Sixty a year are needed of a strip that snaps a flying robot's finger round a rail and keeps it closed without power. Three strips nest in each finger, 0.15 mm apart, in a pouch 172.2 mm long and 24.7 mm wide inside with round ends; measured from its middle, each strip is held straight for 19 mm both ways, and the rest must wrap level rails of 55 to 80 mm diameter, with about 2 mm of covering between, and reach past the rail's widest point. Two fingers share a loaded weight of 13 N, the rail's own pressure must trip them, and an airbag giving 0.26 N m opens each finger again.

The strip must rest in two shapes, straight and coiled. Steel measuring tape, 25 mm wide and 0.12 mm thick, comes hardened and with a 26 mm camber that keeps it straight until a rail flattens it. It costs little and is simply cut to length.

To make the coil stable too, each length is wound backward on an 8 mm rod. That strains its surface by about 0.06 / 4 = 1.5 %, enough to yield. It then rests in a coil of 12 to 21 mm radius, tighter than the smallest rail, so it keeps pressing.

The 80 mm rail sets the length. At 170 mm each free end is 66 mm long and reaches about 113° round from the top, past the widest point at 90°. A 120 mm strip would stop near 79°.

The ends are round, to match the pouch and spare its lining. About 1 mm stays free at each end, so the nested strips can slip on each other as they coil.

The part in FreeCAD (millimetres):

```python
"""Tape spring.  Its last operation, by hand, winds it backward on the rod, which makes it stable when coiled as well."""

import math
import FreeCAD as App
import Part
from FreeCAD import Vector

TAPE_L, TAPE_W, TAPE_T = 170, 25, 0.12  # 25 mm steel measuring tape, long enough to hook well under the perch
TAPE_R = 26  # the camber that it is sold with, heat-set; convex side down
length = TAPE_L
width = TAPE_W
thickness = TAPE_T
radius = TAPE_R
round_ends = True

half = width / 2 / (radius + thickness / 2)
run = length + 2 if round_ends else length  # rounding the ends trims the spare


def camber_point(r, angle):
    """Point of the cross-section at radius r, at an angle from straight down."""
    return Vector(-run / 2, r * math.sin(angle), radius + thickness - r * math.cos(angle))


outer = [camber_point(radius + thickness, a) for a in (-half, 0, half)]
inner = [camber_point(radius, a) for a in (half, 0, -half)]
profile = Part.Wire([
    Part.Arc(*outer).toShape(),
    Part.LineSegment(outer[2], inner[0]).toShape(),
    Part.Arc(*inner).toShape(),
    Part.LineSegment(inner[2], outer[0]).toShape(),
])
strip = Part.Face(profile).extrude(Vector(run, 0, 0))

if round_ends:
    end_r = (radius + thickness / 2) * math.sin(half) + 0.05
    x = length / 2 - end_r
    z = -1  # starts clear below the strip
    slot = Part.Wire([
        Part.LineSegment(Vector(-x, -end_r, z), Vector(x, -end_r, z)).toShape(),
        Part.Arc(Vector(x, -end_r, z), Vector(length / 2, 0, z), Vector(x, end_r, z)).toShape(),
        Part.LineSegment(Vector(x, end_r, z), Vector(-x, end_r, z)).toShape(),
        Part.Arc(Vector(-x, end_r, z), Vector(-length / 2, 0, z), Vector(-x, -end_r, z)).toShape(),
    ])
    strip = strip.common(Part.Face(slot).extrude(Vector(0, 0, radius - z)))

result = strip
Part.show(result)
```
